Each front corner of a toy robot has a wheel that idles just clear of the ground and catches the robot when it tips, with up to 49 N on one wheel. Its hub is 13.6 mm long with a 2.67 mm bore, and it runs between two plastic lugs, each 3 mm thick and 14.4 mm apart, with a 2.66 mm hole in the outer lug and a 2.46 mm hole in the inner one. The pin that carries it, 200,000 a year, goes in from outside over a wall whose edge lies 1.8 mm below the axis, and has 4.4 mm of room beyond the outer lug.

The wheel must spin and the pin must not. A plain 2.5 mm shank runs free in the hub and the outer lug and is tight in the inner one, by 0.04 mm. Over the 2.4 mm behind that hole's lead-in, 19 mm² of ABS presses on it with about 20 MPa. If half of that creeps away, a friction of 0.2 still holds 38 N along the pin and 47 N·mm round it; the wheel under 49 N drags at it with 18 N·mm, even at a friction of 0.3.

Between the lugs' middles the span is 17.4 mm. With all 49 N at its centre the moment is 213 N·mm, about 140 MPa, which low-carbon steel bears.

The shank is 21 mm long and ends 0.6 mm past the inner lug. A head stops it at the outer lug. The wall below the axis limits the head's radius to 1.8 mm, so I make it 3.4 mm across, and 1.2 mm thick. Headed wire gives that shape in one blow, with hardly any waste.

CAD program (CadQuery, mm):

```python
"""Front axle. Pushed through the outer lug and the wheel, and pressed into the inner lug up to its head."""

import cadquery as cq

STUB_AXLE_D = 2.5
STUB_AXLE_L = 21
STUB_AXLE_HEAD = (3.4, 1.2)


def headed_profile(d, length, head_d, head_l):
    """The face under the head lies on z = 0, and the shank points to +z."""
    r, rim, c = d / 2, head_d / 2, 0.3
    return [(0, -head_l), (rim - c, -head_l), (rim, c - head_l), (rim, 0), (r, 0), (r, length - c), (r - c, length), (0, length)]


profile = headed_profile(STUB_AXLE_D, STUB_AXLE_L, *STUB_AXLE_HEAD)

result = cq.Workplane("XZ").polyline(profile).close().revolve(360, (0, 0), (0, 1))
```
